Central shaft of an indexing table; heights in mm above the bench.
- Needle bearing, bore 20, at 2–14, closed below at 3.
- Toothed stop plate, bore 30 H5, keyway 8 wide, at 15–32, on a thrust bearing that takes 2.8 kN. Braking peaks at 140 N m.
- Swinging pinion at 33.5–58.5, on two needle bearings, bore 40, that run directly on the shaft and need grease at 46. Washers 1.5 thick, 40.2/54, at both ends.
- Ball bearing, bore 55, at 62–71, pushed down with 150 N; shaft seal, bore 55, at 74–82.
- Dial seated at 83, bore 30, top face at 95: four M6 screws on radius 21.5 at 0°, 90°, 180°, 270°, and a 6 mm dowel at 135°. Tooling plates centre on a 30 mm collar above it.
- Grease enters from the top through a 6 mm drive-in nipple under an M10 screw.
- 300 a year.

Needles run directly on this shaft, so it is turned from 16MnCr5, case-hardened on their tracks and ground.

Diameters step up from the foot so that parts slide on in order: 20, 30, 40, then a 60 mm collar. The collar, 1.8 mm thick, holds the upper washer below and seats the ball bearing above, with 0.2 mm of play for the pinion. The shoulder at 32 passes the thrust into the stop plate.

The plate's seat is 30.05 mm, a press fit meant to carry the braking peak without rocking on the key. Torsion there is 16 × 140,000 / (π × 30³) = 26 MPa, before the keyseat's notch.

Bearing and seal share one 55 mm journal, with a tapered lead for the seal's lip. A 5.8 mm gallery and a 2.5 mm cross hole bring grease to 46, between the needle bearings. The top pilot is 29.98 mm and runs through the dial to 98; its 1 mm edge radius leaves 2 mm straight above the dial. That centres a tooling plate, as 1.5 mm of it bears above a 0.5 mm chamfer in the plate's bore. A 2.5 mm radius would leave 0.5 mm straight, and such a chamfer would take all of it.

The model, in FreeCAD:

```python
"""Spindle."""

import math
import FreeCAD as App
import Part
from FreeCAD import Vector

CAP = {4: (7, 4, 3, 0.7, 4.5, 8), 6: (10, 6, 5, 1, 6.6, 11), 10: (16, 10, 8, 1.5, 11, 16.5)}
LEAD = 0.5  # lead-in chamfer
DRILL_POINT = 140
SLIP = 0.02  # play of a pilot, off the shaft
K5 = 0.01  # oversize of a journal in a thin ring, within k5
DOWEL_TIGHT = -0.01
SEAT_Z = 9
DIAL_T = 17
DIAL_TOP = 95
RECESS_DEEP = 5
HUB_SCREW_R = 21.5
HUB_DOWEL_ANGLE = 135
HUB_DOWEL_D = 6
HUB_DOWEL_L = 20
DIAL_BOTTOM = DIAL_TOP - DIAL_T
DIAL_SEAT = DIAL_BOTTOM + RECESS_DEEP
LOWER = (20, 26, 12)
UPPER = (55, 72, 9)
THRUST = (50, 70, 14)
NEEDLE = (40, 47, 12)
UPPER_Z = 62
UPPER_JOURNAL = UPPER[0] + K5
PLATE_T = 9
PLATE_L = 17
PLATE_BORE = 30
PLATE_TIGHT = 0.05
PLATE_Z = SEAT_Z + THRUST[2]
PLATE_TOP = PLATE_Z + PLATE_T
KEY_W = 8
KEY_H = 7
KEY_L = 14
KEY_SUNK = 4
KEY_Z = PLATE_TOP - 1 - KEY_L / 2
WASHER_T = 1.5
END_PLAY = 0.2
PINION_Z = PLATE_TOP + WASHER_T
CARRIER_T = 7
FACE_W = 18
PINION_L = CARRIER_T + FACE_W
SPINDLE_END, PLATE_LEAD = 3.8, (0.3, 1)
COLLAR_D, SEAL_LEAD = 60, (0.7, 2)
COLLAR_Z = PINION_Z + PINION_L + WASHER_T + END_PLAY
PILOT_D, PILOT_TOP, PILOT_R, BOSS_D, BOSS_TOP = 30, 98, 1, 22, 101  # the small edge radius leaves the pilot 2 mm straight above the dial, for tooling plates
CENTRE_TAPPED, NIPPLE_Z, NIPPLE_L = 19, 67, 5.5  # the centre screw is the cap of the table's one grease nipple
GALLERY_D, GALLERY_END, CROSS_D, CROSS_ANGLE = 6, 43, 2.5, 30
CROSS_Z = PINION_Z + PINION_L / 2


def polar(radius, angle):
    return radius * math.cos(math.radians(angle)), radius * math.sin(math.radians(angle))


HUB_SCREWS = [polar(HUB_SCREW_R, 90 * k) for k in range(4)]
HUB_DOWEL = polar(HUB_SCREW_R, HUB_DOWEL_ANGLE)


def spun(*profile):
    """A solid of revolution about z from (radius, z) corners."""
    points = [Vector(r, 0, z) for r, z in profile]
    face = Part.Face(Part.makePolygon(points + points[:1]))
    return face.revolve(Vector(0, 0, 0), Vector(0, 0, 1), 360)


def hole(d, deep, drill, drilled, mouth=None):
    """A hole down from z = 0 with a chamfered mouth; it goes on at the drill's size to its point."""
    edge = LEAD if mouth is None else (mouth - d) / 2
    profile = [(0, 0), (d / 2 + edge, 0), *([(d / 2, -edge)] if edge else []), (d / 2, -deep)]
    point = drill / 2 / math.tan(math.radians(DRILL_POINT / 2))
    return spun(*profile, (drill / 2, -deep), (drill / 2, -drilled), (0, -drilled - point))


def tapped(d, deep):
    pitch = CAP[d][3]
    return hole(d, deep, d - pitch, deep + 3 * pitch, d + 0.4)


def reamed(d, deep, fit=0):
    """The step at the reamer's end stops the pin."""
    return hole(d + fit, deep, d - 0.2, deep + 1)


def spindle_profile():
    """(radius, z) from the lower end up; the pilot's edge is then rounded."""
    low, seat, track, barrel, pilot, boss = LOWER[0] / 2, (PLATE_BORE + PLATE_TIGHT) / 2, NEEDLE[0] / 2, UPPER_JOURNAL / 2, (PILOT_D - SLIP) / 2, BOSS_D / 2
    step = PLATE_TOP - PLATE_L
    return [(0, SPINDLE_END), (low - LEAD, SPINDLE_END), (low, SPINDLE_END + LEAD), (low, step), (seat - PLATE_LEAD[0], step), (seat, step + PLATE_LEAD[1]),
            (seat, PLATE_TOP), (track - LEAD, PLATE_TOP), (track, PLATE_TOP + LEAD), (track, COLLAR_Z),
            (COLLAR_D / 2, COLLAR_Z), (COLLAR_D / 2, UPPER_Z), (barrel, UPPER_Z), (barrel, DIAL_SEAT - SEAL_LEAD[1]), (barrel - SEAL_LEAD[0], DIAL_SEAT), (pilot, DIAL_SEAT),
            (pilot, PILOT_TOP), (boss, PILOT_TOP), (boss, BOSS_TOP - LEAD), (boss - LEAD, BOSS_TOP), (0, BOSS_TOP)]


KEY_SEAT = PLATE_BORE / 2 - KEY_SUNK


def key_plan():
    r = KEY_W / 2
    low, high = KEY_Z - KEY_L / 2 + r, KEY_Z + KEY_L / 2 - r
    a, b = Vector(KEY_SEAT, -r, low), Vector(KEY_SEAT, -r, high)
    c, d = Vector(KEY_SEAT, r, high), Vector(KEY_SEAT, r, low)
    return Part.Face(Part.Wire([
        Part.LineSegment(a, b).toShape(),
        Part.Arc(b, Vector(KEY_SEAT, 0, high + r), c).toShape(),
        Part.LineSegment(c, d).toShape(),
        Part.Arc(d, Vector(KEY_SEAT, 0, low - r), a).toShape(),
    ]))


head = BOSS_TOP - CAP[10][1]
spindle = spun(*spindle_profile())
rims = [e for e in spindle.Edges if isinstance(e.Curve, Part.Circle) and abs(e.Curve.Center.z - PILOT_TOP) < 1e-3]
spindle = spindle.makeFillet(PILOT_R, [max(rims, key=lambda e: e.Curve.Radius)])

cuts = [
    Part.makeCylinder(CAP[10][5] / 2, CAP[10][1], Vector(0, 0, head)),
    Part.makeCylinder(5, CENTRE_TAPPED, Vector(0, 0, head - CENTRE_TAPPED)),
    Part.makeCylinder((10 - CAP[10][3]) / 2, head - NIPPLE_Z, Vector(0, 0, NIPPLE_Z)),
    hole(GALLERY_D, NIPPLE_L + 1, GALLERY_D - 0.2, NIPPLE_Z - GALLERY_END, GALLERY_D).translated(Vector(0, 0, NIPPLE_Z)),
    Part.makeCylinder(CROSS_D / 2, NEEDLE[0], Vector(0, 0, CROSS_Z), Vector(*polar(1, CROSS_ANGLE), 0)),  # grease to the needle bearings
]
cuts += [tapped(6, 12).translated(Vector(x, y, DIAL_SEAT)) for x, y in HUB_SCREWS]
cuts.append(reamed(HUB_DOWEL_D, HUB_DOWEL_L / 2 + 1, DOWEL_TIGHT).translated(Vector(*HUB_DOWEL, DIAL_SEAT)))
cuts.append(key_plan().extrude(Vector(KEY_H, 0, 0)))
for tool in cuts:
    spindle = spindle.cut(tool)

result = spindle.removeSplitter()
Part.show(result)
```
